For the left leg of a powered walking aid: a stiff piece that spreads the drive's push over the front of the thigh. Positions are forward of and below the hip axis, in mm.

- It is carried by a flat link, 28 wide, on the outside of the thigh. The link's inner face is the datum for inward distances.
- Sleeve nuts with 6 mm barrels pass through at (0, 196), (1.9, 222.9) and (26.4, 243.5).
- The padded thigh's front lies about 102 forward, and its outer front corner has a radius of about 68.
- A separate cuff above ends 180 down.
- Push: 159 N rated, 318 N at peak, centred 252 down. In the worst case it acts 105 inward, at the front edge.
- Sweat, rain and frost.
- 50 a year.

The push arrives at the front of the thigh but is held at its side, so the shell works as a bent cantilever. I cut it from 3 mm 7075 sheet by laser and roll one right-angle bend, with a 70 mm radius at mid-thickness. That stretches the surface by 1.5 / 70 = 2.1 %.

It is 90 mm high, from 207 to 297 down, which centres it on the push. At the lowest screw, 159 N × 103.5 mm on 83.8 × 3² / 6 = 126 mm³ gives 131 MPa, and 262 at peak.

The top screw lies above the shell's edge, so a tab 24 wide rises 21 mm to it. It is narrower than the link and hides behind it, and stays 6 mm below the upper cuff. The outer corners are rounded by 18 mm, since they lie against a leg. The holes are 6.2 mm, for the nuts' barrels.

The part in CadQuery (millimetres):

```python
"""Thigh shell left.

x runs rearward from the hip axis, y to the wearer's right from the body's middle, and z upward from the middle of the shell's 90 mm height, 252 below the hip axis. The link's inner face is at y = -185."""

import math
import cadquery as cq


def sin(a):
    return math.sin(math.radians(a))


def cos(a):
    return math.cos(math.radians(a))


HIP_Y = 180  # 360 between the drives at the narrowest setting
KNUCKLE_Z = 14
LINK_T = 18
J_W = 28
J_KNEE = -212
J_R = 32
J_SWEEP = 80
J_Y = HIP_Y + KNUCKLE_Z - LINK_T / 2
SHELL_SCREWS = [(0, -196), *[(J_R * (cos(a) - 1), J_KNEE - J_R * sin(a)) for a in (20, J_SWEEP)]]
SHELL_TOP = -207
SHELL_W = 90
SHELL_T = 3
SHELL_TAB, SHELL_TAB_R = (J_W - 4, 21), 6  # for the top screw, behind the link
NUT_BARREL = 6


def thigh_corner(depth):
    """The front outer corner of a layer that lies so deep under the thigh shell's outside, and its bend radius."""
    return -105 + depth, -J_Y + depth, 71.5 - depth


def make_thigh_shell_left():
    middle = SHELL_TOP - SHELL_W / 2
    rear, end = 42, -80
    x_out, y_out, r_out = thigh_corner(0)
    x_in, y_in, r_in = thigh_corner(SHELL_T)

    shell = (
        cq.Workplane("XY")
        .moveTo(rear, y_out)
        .lineTo(x_out + r_out, y_out)
        .tangentArcPoint((x_out, y_out + r_out), relative=False)
        .lineTo(x_out, end)
        .lineTo(x_in, end)
        .lineTo(x_in, y_in + r_in)
        .tangentArcPoint((x_in + r_in, y_in), relative=False)
        .lineTo(rear, y_in)
        .close()
        .extrude(SHELL_W / 2, both=True)
        .edges("(|Y and >X) or (|X and >Y)")
        .fillet(18)
    )

    outside = cq.Workplane("XZ", origin=(0, -J_Y, 0))
    half_tab = SHELL_TAB[0] / 2
    half_base = half_tab + 1.5 * SHELL_TAB_R
    top = SHELL_W / 2
    tab = (
        outside
        .polyline([
            (-half_base, -top),
            (half_base, -top),
            (half_base, top),
            (half_tab, top),
            (half_tab, top + SHELL_TAB[1]),
            (-half_tab, top + SHELL_TAB[1]),
            (-half_tab, top),
            (-half_base, top),
        ])
        .close()
        .extrude(-SHELL_T)
        .edges("|Y")
        .filter(lambda e: abs(e.Center().x) < J_W / 2)
        .fillet(SHELL_TAB_R)
    )

    return (
        shell.union(tab)
        .copyWorkplane(outside)
        .pushPoints([(x, h - middle) for x, h in SHELL_SCREWS])
        .hole(NUT_BARREL + 0.2, SHELL_T)
    )


result = make_thigh_shell_left()
```
